- Closes the back of a wiring bay on a rotary stage and carries its two cable connectors. 150 a year.
- Datum: the stage's mid-plane, x 0, and its mounting face, z 0; mm.
- Housing end face: 70 wide, 15 high, with a bay 56 wide open from z 4 upward. M2.5 threads at x ±31.5, z 7.5.
- A host plate lies against z 0; a cover sheet lies on z 15.
- Micro-D, 9-way: body 10.2 x 6.8, jackposts 14.35 apart. 15-way: body 14 x 6.8, jackposts 18.16 apart. Studs are 2-56, with nuts 3.2 across flats inside the bay.
- Connector shells are earthed through this part.
- A cable may be tugged rearward with 100 N.

Both connectors and their nuts must fit within a bay 56 wide. Centred at x ±16, the outermost jackpost is at x 25.1 and its nut still clears the bay's side by about 1 mm.

The panel is laser-cut from 2 mm 5052 sheet, 70 x 14.5. It starts 0.5 above the mounting face, so it can't hold the stage off the host plate, and ends level with the housing top. The holes are drilled. It is anodised, with the contact faces left bare for the earth path.

The tug is its weak point. With 100 N on the 15-way connector, the bending moment at the window's edge is about 900 N mm. Only 7.1 mm of height remains there, so the bare sheet sees about 190 MPa, near its yield. The connector's flange, clamped across the window, has to share that load. A pull test must confirm it.

The part in build123d (millimetres):

```python
"""Connector panel, drawn flat: y is the height above the mounting face, and z 0 is the outer face."""

from build123d import *

BASE_T = 15
LEAD_IN = 0.5
CUT_PLAY = 0.3  # above and below each connector's body, and half as much at each end
SCREW = 2.5  # the usual screw of the stage
TAB_W = 70
REAR_SCREW_X = 31.5
PANEL_T, PANEL_Z, PANEL_SCREW_Z = 2, 0.5, 7.5
CONNECTOR_X, CONNECTOR_Z = 16, 9
JACK_HOLE_D = 2.3
MICRO_D_9, MICRO_D_15 = (19.9, 14.35, 10.2), (23.7, 18.16, 14)  # MIL-DTL-83513: flange, jackposts, body
MICRO_D_BODY_H = 6.8
CLEAR = {2: 2.4, 2.5: 2.9, 3: 3.4}


def pair(x, y):
    return [(-x, y), (x, y)]


CONNECTORS = [(-CONNECTOR_X, MICRO_D_9), (CONNECTOR_X, MICRO_D_15)]
JACK_XS = [x + side * shell[1] / 2 for x, shell in CONNECTORS for side in (-1, 1)]


def at(points, z):
    return Locations([(x, y, z) for x, y in points])


with BuildPart() as panel:
    with BuildSketch():
        with Locations((0, PANEL_Z)):
            RectangleRounded(TAB_W, BASE_T - PANEL_Z, LEAD_IN, align=(Align.CENTER, Align.MIN))
        for x, shell in CONNECTORS:
            with Locations((x, CONNECTOR_Z)):
                RectangleRounded(shell[2] + CUT_PLAY, MICRO_D_BODY_H + 2 * CUT_PLAY, 1, mode=Mode.SUBTRACT)
    extrude(amount=PANEL_T)
    with at([(x, CONNECTOR_Z) for x in JACK_XS], PANEL_T):
        Hole(JACK_HOLE_D / 2)
    with at(pair(REAR_SCREW_X, PANEL_SCREW_Z), PANEL_T):
        Hole(CLEAR[SCREW] / 2)

result = panel.part
```
